- Inside the lifting hood of a wafer saw, this screen keeps the blades' spray off a microscope beside them. It moves with the hood.
- Hood: 5 mm amber acrylic, with an inside radius of 10 mm between front and roof. The operator looks through it.
- Datum: the hood's inner front face and the underside of its roof.
- Rear: the chamber's wall stands 364 mm back. A 4 mm strip lies under the roof from 320 mm back.
- Below: a fixed ledge at 335 mm down, and wafers passing at 344 mm down. On the ledge stands a screw's head, 2.2 mm high, 4 mm back and 80 mm sideways from the nearer spindle's axis.
- Sideways from the nearer spindle's axis: the cutting head ends at 56 mm and the microscope begins at 93 mm.
- Motion: opened by hand through 162.5°, about a hinge 375 mm back and 5 mm above the roof's underside.
- Load: water spray and its own weight.
- 150 a year.

The screen must fill the hood's cross-section as far as the fixed and moving parts allow, and add little to a hood that is lifted by hand. A flat sheet does this. I take amber acrylic, which cements to the hood without screws and lets the operator see the blades through it. At 3 mm it weighs 0.361 × 0.330 × 3 × 1.19 = 0.43 kg.

It is laser-cut to 361 × 330 mm. Laser-cut edges craze under cement, so the sheet is annealed at 80 °C before it is cemented in. The front upper corner has the hood's 10 mm radius, so the edges lie against front and roof for the cement. At the top rear, a notch of 41.5 × 5 mm passes under the strip with 1 mm to spare.

The rear edge stops 3 mm short of the wall. That is enough, because the lower corner swings forward as the hood opens. The lower edge clears the ledge by 5 mm, the screw's head on it by 2.8 mm and the wafers by 14 mm.

Set 78 mm from the spindle's axis, it has 22 mm to the head and 12 mm to the microscope.

The model, in build123d:

```python
"""Hood rib, in the saw's coordinates: x right from its left side, y backward from its lower front panels, z up from the floor.

The hood's inner front face lies at y = 40, the underside of its roof at z = 1230, and the nearer spindle's axis at x = 455.
"""

import math
from build123d import *

UP = (0, 0, 1)
RIGHT = (1, 0, 0)
AFT = (0, 1, 0)
HEIGHT = 1235
LEDGE_Z = 895
HOOD_Y = 35  # outside of the hood's front
BROW_R = 15  # upper front edge
SHEET = 2
PANE = 5
CAGE_Z = HEIGHT - PANE
CHUCK_Y = 230
PAN_HALF = 178
LINER_Y = CHUCK_Y + PAN_HALF - SHEET
CUT_HINGE_Y = 415
DOUBLER_L = 55
HOOD_RIB_X = 533
SKETCH_PLANE = {"X": Plane.YZ, "Y": Plane.XZ, "Z": Plane.XY}
ALONG = {"X": RIGHT, "Y": AFT, "Z": UP}


def outline(points):
    """A sketch through corners (u, v) or (u, v, radius)."""
    with BuildSketch(mode=Mode.PRIVATE) as sketch:
        with BuildLine():
            Polyline(*[p[:2] for p in points], close=True)
        make_face()
        for radius in sorted({p[2] for p in points if len(p) > 2 and p[2]}):
            corners = [p for p in points if p[2:] == (radius,)]
            fillet([v for v in sketch.vertices() if any(math.hypot(v.X - p[0], v.Y - p[1]) < 1e-5 for p in corners)], radius)
    return sketch.sketch


def prism(axis, points, span, mode=Mode.ADD):
    """An outline in (y, z), (x, z) or (x, y), extruded along X, Y or Z."""
    way = Vector(ALONG[axis])
    extrude(Pos(way * min(span)) * (SKETCH_PLANE[axis] * outline(points)), amount=max(span) - min(span), dir=way, mode=mode)


front, step, back = HOOD_Y + PANE, CUT_HINGE_Y - DOUBLER_L - 0.5, LINER_Y - SHEET - 3
with BuildPart() as rib:  # keeps the spray off the microscope
    prism("X", [(front, LEDGE_Z + 5), (back, LEDGE_Z + 5), (back, CAGE_Z - PANE), (step, CAGE_Z - PANE), (step, CAGE_Z), (front, CAGE_Z, BROW_R - PANE)], (HOOD_RIB_X, HOOD_RIB_X + 3))

result = rib.part
```
